Between a canopy's lower leg and its eave connector goes this upright, six to a kit and 360,000 a year. From the ground up: the lower leg ends in a 48.15 mm spigot with a conical shoulder that stops a 49.0 mm bore at 954 mm. The connector's socket has a 51.575 mm bore and takes 99 mm of tube; the tube's end comes to rest 81 mm below the eave corner, which must be at least 1.9 m up. On the four corner legs, a rope from the gable is hooked on about halfway up, on the side facing into the canopy, with an S-hook of 4 mm wire. A leg carries up to about 350 N of snow and roof weight, and about 84 N·m of bending at its top when the feet are staked. It stands in the rain and packs into a 1.2 m box.

Socket and spigot fix the section between them: 50.8 mm outside with a 0.9 mm wall gives the 49.0 mm bore. That is stock S235 tube, and bending gives it 84,000 / 1,730 = 49 MPa.

At 991 mm long it puts the eave corner at 954 + 991 + 81 = 2,026 mm, above the 1.9 m asked for, and it still fits the box.

The hook needs only a hole. An 8 mm hole takes the 4 mm wire with room to swing it in. It sits at mid-length, 495.5 mm from either end, well clear of both joints. It is drilled straight through both walls in a jig, so a front or a back leg offers a hole on its inner side without being turned half round. All six legs are drilled, so there is one part to pack and no wrong one to pick up. Powder coating follows the drilling and covers the cut edges.

The part in CadQuery (millimetres):

```python
"""Upper leg, upright, with z = 0 at its lower end, 954 mm above the ground."""

import cadquery as cq

TUBE_D = 50.8
TUBE_WALL = 0.9
LEG_L = 991
HOLE_D, HOLE_Z = 8, LEG_L / 2  # for a rope's hook, which takes its far side on a front leg: through both walls


def make_tube(length, d=TUBE_D, wall=TUBE_WALL):
    return cq.Workplane("XY").circle(d / 2).circle(d / 2 - wall).extrude(length)


hole = (
    cq.Workplane("XZ")
    .center(0, HOLE_Z)
    .circle(HOLE_D / 2)
    .extrude(TUBE_D, both=True)
)

result = make_tube(LEG_L).cut(hole)
```
